When a drive wheel drops into a dip, the AGV's nose settles on its front castor through a rubber buffer. This part holds the buffer to the frame, one on each side, 600 a year.

- The frame's front wall is 5 mm steel. A 10 mm web meets it from behind, centred on the buffer's line.
- The buffer's axis is vertical, 47 mm ahead of the wall's front face.
- The buffer is 40 mm across and 20 high, with an M8 thread in its steel top plate. That plate bears up against this part, 138 mm above the floor.
- The M8 x 20 screw comes from above and may go 10 mm into the buffer.

Worst load: 2.8 kN straight up. The buffer must be replaceable with the frame complete.

The load acts 47 mm from the wall, so this is a short cantilever: 2.8 kN x 47 mm = 132 N·m at the weld.

I use S235 plate 12 mm thick and 44 mm wide. The root sees 132,000 / (44 x 12² / 6) = 125 MPa, a little over half the yield strength. At 10 mm it would be 180 MPa, which is too near yield for a welded edge that takes knocks.

The 44 mm width also backs the whole 40 mm buffer, with 2 mm round it. The front corners are rounded to 12 mm.

A plain 9 mm hole lets the M8 screw through from above. With 12 mm of plate, the 20 mm screw goes 8 mm into the buffer, inside the 10 allowed. One screw out, and the buffer is free.

The plate is laser-cut, drilled and welded to the wall in line with the web.

The model, in CadQuery:

```python
"""Buffer lug. The origin is on the buffer's axis, at the plate's underside; the wall's front face is at y = 47, and z points up."""

import cadquery as cq

WEB_X = 227
WEB_T = 10
WEB_Y = 296
BULK_T = 5
BULK_Y = WEB_Y + BULK_T
BUFFER_AT = (WEB_X + WEB_T / 2, -348)
BUFFER_LUG_W = 44
BUFFER_LUG_T = 12
CLEAR = {3: 3.4, 4: 4.5, 5: 5.5, 6: 6.6, 8: 9, 10: 11, 12: 13.5}


wall, half = -BULK_Y - BUFFER_AT[1], BUFFER_LUG_W / 2

result = (
    cq.Workplane("XY")
    .moveTo(0, (wall - half) / 2)
    .rect(BUFFER_LUG_W, wall + half)
    .extrude(BUFFER_LUG_T)
    .edges("|Z and <Y")
    .fillet(12)
    .faces(">Z")
    .workplane(origin=(0, 0, 0))
    .hole(CLEAR[8])
)
```
